At 1,250 A each pole of our 12 kV breaker turns about 62 W into heat (1,250² x 40 µΩ). Busbars and resin carry most of it off. I want a cooler on the upper terminal to help, by natural convection under a vented cap.

The seat is a silvered copper flat, 40 mm wide, in the floor of a round resin well on the pole's axis. The well is 112 mm across at the floor, with a 4 mm corner radius, and widens to 120 mm at its mouth, 43 mm up. The cap's lid is 50 mm above the flat. Two M6 threads lie 22 mm either side of the axis, along the flat. Between them a screw head sits 1 mm below the surface in a 30 mm recess.

The cooler is live. The next pole's stands 210 mm away, across the flat's length, and I want 125 mm of air between them. Three per breaker, 4,500 a year.

Straight fins of constant section suit an extrusion, so this is a 60 mm length of 6063-T6, drilled for two screws. It is anodised black to radiate better, except on the seat, where the oxide would hinder heat from the copper.

Insulation limits the width: at 84 mm, two neighbours stand 210 - 84 = 126 mm apart. With the 60 mm length, the corners lie 51.6 mm from the axis, just inside the flat part of the well's floor. The height of 36 mm leaves over 14 mm under the lid for air.

Eight fins stand on a 6 mm base at 10 mm pitch, tapering from 3.6 to 2 mm, with rounded tips. The middle fin is left out, which gives the M6 heads a channel 16 mm wide. The fins offer 8 x 2 x 30 x 60 mm = 0.029 m². At 5 W/m²K and 40 K above the air that is about 6 W, an estimate still to be tested.

The model, in build123d:

```python
"""Heat sink."""

from math import acos, sin, tan
from build123d import *

M3 = 3
M4 = 4
M5 = 5
M6 = 6
M8 = 8
M10 = 10
M12 = 12
CLEARANCE = {M3: 3.4, M4: 4.5, M5: 5.5, M6: 6.6, M8: 9, M10: 11, M12: 13.5}  # ISO 273, medium
SINK_SCREWS = [(0, -22), (0, 22)]
SINK_BASE = 6
SINK_L = 60
ON_BASE = (Align.CENTER, Align.CENTER, Align.MIN)
CUT = Mode.SUBTRACT


def outline(points):
    """A face through corners (u, v) or rounded corners (u, v, radius)."""
    corners, stops = [Vector(p[0], p[1]) for p in points], []
    for k, corner in enumerate(corners):
        radius = points[k][2] if len(points[k]) > 2 else 0
        back, on = (corners[k - 1] - corner).normalized(), (corners[(k + 1) % len(corners)] - corner).normalized()
        if radius:
            half = acos(back.dot(on)) / 2
            stops.append([corner + back * (radius / tan(half)), corner + (back + on).normalized() * (radius / sin(half) - radius), corner + on * (radius / tan(half))])
        else:
            stops.append([corner])
    edges = []
    for stop, following in zip(stops, stops[1:] + stops[:1]):
        if len(stop) == 3:
            edges.append(Edge.make_three_point_arc(*stop))
        if (following[0] - stop[-1]).length > 1e-6:
            edges.append(Edge.make_line(stop[-1], following[0]))
    face = Face(Wire(edges))
    return face if face.normal_at().Z > 0 else -face


def drill(d, depth, along, *places):
    with Locations(*(Plane(place, z_dir=along).location for place in places)):
        Cylinder(d / 2, depth, align=ON_BASE, mode=CUT)


def run_y(section, y0, y1, mode=Mode.ADD):
    """Extrudes a section (x, z) along y."""
    extrude(Plane.XZ.offset(-y0) * section, y1 - y0, dir=(0, 1, 0), mode=mode)


half, height, pitch, root, tip = 42, 36, 10, 1.8, 1
places = [k * pitch for k in range(4, -5, -1) if k]
fins = [corner for x in places for corner in ((x + root, SINK_BASE, 2.5), (x + tip, height, 0.9), (x - tip, height, 0.9), (x - root, SINK_BASE, 2.5))]
with BuildPart() as part:
    run_y(outline([(-half, 0, 1), (half, 0, 1), *fins[1:-1]]), -SINK_L / 2, SINK_L / 2)
    drill(CLEARANCE[M6], SINK_BASE, (0, 0, 1), *((*p, 0) for p in SINK_SCREWS))

result = part.part
```
